Close the open side of an ultraviolet air duct so that no direct light from the lamp reaches the plastic panel in front. The cover comes off once a year for a new lamp.

The duct is a metal channel, 66 mm wide outside and 578 long, standing between two plates 579 apart. Measure from its open edges and its centre.
- The lamp is 26 in diameter, with its axis 20 behind the edges.
- Two tabs with M4 nuts stand on the centre line at 254 above and below the middle. Their faces are 1.5 in front of the edges, and their height may be 1.5 out.
- At all four corners a foot of 2 mm sheet passes out sideways along the end plate.
- Screw heads on the duct's sides start 16 behind the edges.
- The panel is 8 in front at the centre and 5 at the sides.

Two per robot, 400 a year.

Years of UV-C would make a plastic or rubber seal brittle, so the light trap is made of metal alone. The cover is a shallow channel of 1.5 mm aluminium, laser-cut, bent twice and anodised.

Its lips are 15 mm deep inside and lap the duct's walls by 13.5, with 0.3 of play each side. Along the sides, light has to turn into that narrow gap to get out, and the lips also locate the cover. They stop short of the screw heads on the duct's sides. The inside face lies 1.5 in front of the duct's edges, so the inner bend radius clears them, and the outside stands 3 in front, short of the panel.

Corner notches, 4.5 deep and cut right through the bends, let the feet pass. Some light falls through them too, so steeply that it strikes the end plate before it can reach the panel; only what the plate reflects gets to the plastic there. The two screw holes are upright slots of 7.5 x 4.5, which take up the tabs' scatter. The tabs close them from behind.

CAD program (CadQuery, mm):

```python
"""Duct cover, upright along y and centred on the duct. z = 0 is its inside face, 1.5 in front of the duct's edges; z points to the panel."""

import cadquery as cq

PLATE_T = 5
TANK_PLATE_TOP, TOP_PLATE_TOP = 375, 959
DUCT_W = 66
DUCT_T = 1.5
DUCT_H = TOP_PLATE_TOP - PLATE_T - TANK_PLATE_TOP
DUCT_L, DUCT_NOTCH = DUCT_H - 1, 5
DUCT_COVER_LIP, DUCT_COVER_PLAY = 15, 0.3  # its lips lap the duct's walls, as a light trap
LAMP_L = 437
HOLDER_H = 20
DUCT_SLOT = 7.5
LAMP_PLAY = 1
STOOL_H = (DUCT_H - LAMP_L - LAMP_PLAY) / 2 - HOLDER_H
STOOL_TAB_HOLE = 15
CLEAR = {3: 3.4, 4: 4.5, 5: 5.5, 6: 6.6}


def rounded_block(width, height, radius):
    """Block standing on the lips' ends, as long as the cover, with its two long top edges rounded."""
    return (
        cq.Workplane("XY", origin=(0, 0, -DUCT_COVER_LIP))
        .box(width, DUCT_L, height, centered=(True, True, False))
        .edges("|Y and >Z")
        .fillet(radius)
    )


def make_duct_cover():  # shuts the lamp in, so that none of its light goes straight to the panel
    inside_w = DUCT_W + 2 * DUCT_COVER_PLAY
    # sheet bent square, with an inside radius of one thickness
    cover = rounded_block(inside_w + 2 * DUCT_T, DUCT_COVER_LIP + DUCT_T, 2 * DUCT_T).cut(
        rounded_block(inside_w, DUCT_COVER_LIP, DUCT_T)
    )
    # notches for the feet at the corners, right through the bends
    notches = (
        cq.Workplane("XY")
        .rarray(DUCT_W, DUCT_H, 2, 2)
        .box(3 * DUCT_T, 2 * DUCT_NOTCH, 3 * DUCT_COVER_LIP)
    )
    slots = (
        cq.Workplane("XY")
        .rarray(1, DUCT_H - 2 * (STOOL_H - STOOL_TAB_HOLE), 1, 2)
        .slot2D(DUCT_SLOT, CLEAR[4], 90)
        .extrude(DUCT_T)
    )
    return cover.cut(notches).cut(slots)


result = make_duct_cover()
```
